This is the top of an outrunner motor on a camera drone. It joins magnets, shaft and two folding propeller blades.

Heights are from the upper bearing's top face, z = 0.

- Rest on that bearing's inner ring, 5.6 mm across.
- Hold a 4.00 mm shaft reaching z = 15.2, with a 3.4 mm neck from z = 9.9 to 13.1.
- Centre a magnet ring, 46 mm outside and 44 mm inside, whose top edge is at z = 4.
- Clear windings that reach z = 2 between radii 11 and 19 mm.
- Carry blade washers at z = 12, on pivots 19.5 mm each side of the axis. Each pivot screw has a 4 mm shoulder ending at z = 8, then 5 mm of M3.
- Support the blades' cover at z = 16.
- Each blade pulls outward with 430 N, 2 mm above its washer seat's face. Thrust is 25 N.
- Help to cool the windings.
- 3,000 a year.

Everything here must run true to the shaft, so the body is turned from aluminium 6061-T6. A 5.5 mm nose stands on the bearing's inner ring, and a 1.5 mm high spigot centres the magnet ring. The shaft is pressed into a 3.98 mm bore, and an M3 set screw stands in its neck as a second hold.

Each blade screw stands in a 6.8 mm post. A reamed seat, 4.2 mm deep, takes the shoulder, so the M3 thread below carries hardly any bending. At the post's root, 430 N × 5.5 mm over 27 mm³ gives 87 MPa, without counting the cover's help.

Ten slots are milled through the 6 mm disc and run out to the rim as grooves. Turning, they draw air up past the windings and throw it outward. The posts stand on the lands between them.

CAD program (build123d, mm):

```python
"""Motor bell. Origin under the disc, 2.5 mm above the upper bearing's top face; z up."""

from math import acos, atan2, cos, degrees, dist, radians, sin, tan
from build123d import *

RING_HALF = 4.5
GROMMET_LIP = 1.5
MOTOR_BOARD_T = 2
MOTOR_Z = RING_HALF + GROMMET_LIP + MOTOR_BOARD_T
MOTOR_D = 46
STATOR_L = 14
STATOR_SEAT = 8
MOTOR_SHAFT_D = 4
BELL_Z, BELL_T, BELL_SLOTS, BELL_POST_H = 32.5, 6, 10, 9.5
BLADE_PIVOT = 19.5
BLADE_T = 3
WASHER_T = 0.5
BLADE_PIN_D = 4
BLADE_SEAT = 4.2
BLADE_Z = BELL_Z + BELL_POST_H + WASHER_T + BLADE_T / 2
PROP_COVER_Z = BLADE_Z + BLADE_T / 2 + WASHER_T
Y = Vector(0, 1, 0)
Z = Vector(0, 0, 1)


def polar(r, angle):
    return r * cos(radians(angle)), r * sin(radians(angle))


def ring_of(r, count, start=0):
    return [polar(r, start + 360 * k / count) for k in range(count)]


def upward(edges):
    face = Face(Wire(edges))
    return face if face.normal_at().Z > 0 else -face


def outline(*corners, r=0):
    """A face through corners (u, v) or (u, v, radius)."""
    if sum(a[0] * b[1] - a[1] * b[0] for a, b in zip(corners, corners[1:] + corners[:1])) < 0:
        corners = corners[::-1]
    points, ends, edges = [Vector(*c[:2]) for c in corners], [], []
    for k, p in enumerate(points):
        radius = corners[k][2] if len(corners[k]) > 2 else r
        back, on = (points[k - 1] - p).normalized(), (points[(k + 1) % len(points)] - p).normalized()
        half = radians(back.get_angle(on)) / 2
        ends.append((p + back * radius / tan(half), p + (back + on).normalized() * radius * (1 / sin(half) - 1), p + on * radius / tan(half)))
    for k, (first, middle, last) in enumerate(ends):
        edges.append(Edge.make_line(ends[k - 1][2], first))
        if first != last:
            edges.append(Edge.make_three_point_arc(first, middle, last))
    return upward(edges)


def hull(*circles):
    """A face stretched anticlockwise round circles (u, v, radius)."""
    ways = [degrees(atan2(b[1] - a[1], b[0] - a[0]) - acos((a[2] - b[2]) / dist(a[:2], b[:2]))) for a, b in zip(circles, circles[1:] + circles[:1])]
    on = lambda c, angle: Vector(*c[:2]) + Vector(*polar(c[2], angle))
    edges = []
    for k, c in enumerate(circles):
        start, sweep = ways[k - 1], (ways[k] - ways[k - 1]) % 360
        edges.append(Edge.make_three_point_arc(on(c, start), on(c, start + sweep / 2), on(c, start + sweep)))
        edges.append(Edge.make_line(on(c, ways[k]), on(circles[(k + 1) % len(circles)], ways[k])))
    return upward(edges)


def slot(a, b, width):
    return hull((*a, width / 2), (*b, width / 2))


def pad(faces, z0, z1, taper=0, plane=Plane.XY, mode=Mode.ADD):
    """Extrudes faces from z0 to z1 of the plane; with a taper they narrow toward z1."""
    for face in faces if isinstance(faces, list) else [faces]:
        placed = plane.offset(z0) * (face if z1 > z0 else -face)
        extrude(placed, abs(z1 - z0), dir=placed.normal_at(), taper=taper, mode=mode)


def pocket(faces, z0, z1, taper=0, plane=Plane.XY):
    pad(faces, z0, z1, taper, plane, Mode.SUBTRACT)


def rod(d, start, way, length, d_end=None, mode=Mode.ADD):
    plane = Plane(start, z_dir=way)
    add(Solid.make_cone(d / 2, d_end / 2, length, plane) if d_end else Solid.make_cylinder(d / 2, length, plane), mode=mode)


def bore(d, start, way, length, d_end=None):
    rod(d, start, way, length, d_end, Mode.SUBTRACT)


def holes(d, spots, z0, z1):
    add([Solid.make_cylinder(d / 2, abs(z1 - z0), Plane((*p, min(z0, z1)))) for p in spots], mode=Mode.SUBTRACT)


def turned(*profile, mode=Mode.ADD):
    """Revolves corners (radius, z) about Z."""
    revolve(Plane.XZ * outline(*profile), Axis.Z, mode=mode)


BLADE_PIVOTS = ring_of(BLADE_PIVOT, 2)
BELL_GRUB_Z = 9

r, top, nose = MOTOR_D / 2, PROP_COVER_Z - BELL_Z, MOTOR_Z + STATOR_SEAT + STATOR_L - BELL_Z
with BuildPart() as part:
    turned((0, nose), (2.75, nose), (2.75, 0), (r - 1.02, 0), (r - 1.02, 1.5), (r, 1.5), (r, BELL_T), (5, BELL_T), (5, top), (0, top))
    for x in (-BLADE_PIVOT, BLADE_PIVOT):
        rod(6.8, (x, 0, BELL_T), Z, BELL_POST_H - BELL_T)
    fan = [360 * (k + 0.5) / BELL_SLOTS for k in range(BELL_SLOTS)]
    pocket([Rot(0, 0, a) * slot((11, 0), (r + 3, 0), 4) for a in fan], 3.2, BELL_T)
    pocket([Rot(0, 0, a) * slot((11, 0), (17.5, 0), 4) for a in fan], 0, BELL_T)
    holes(3, BLADE_PIVOTS, 0, BELL_POST_H)
    holes(BLADE_PIN_D, BLADE_PIVOTS, BELL_POST_H - BLADE_SEAT, BELL_POST_H)  # reamed for the blade screws' shoulders
    holes(BLADE_PIN_D - 0.2, BLADE_PIVOTS, BELL_POST_H - BLADE_SEAT - 0.5, BELL_POST_H)
    holes(MOTOR_SHAFT_D - 0.02, [(0, 0)], nose, top)
    bore(3, (0, 0, BELL_GRUB_Z), Y, 6)

result = part.part
```
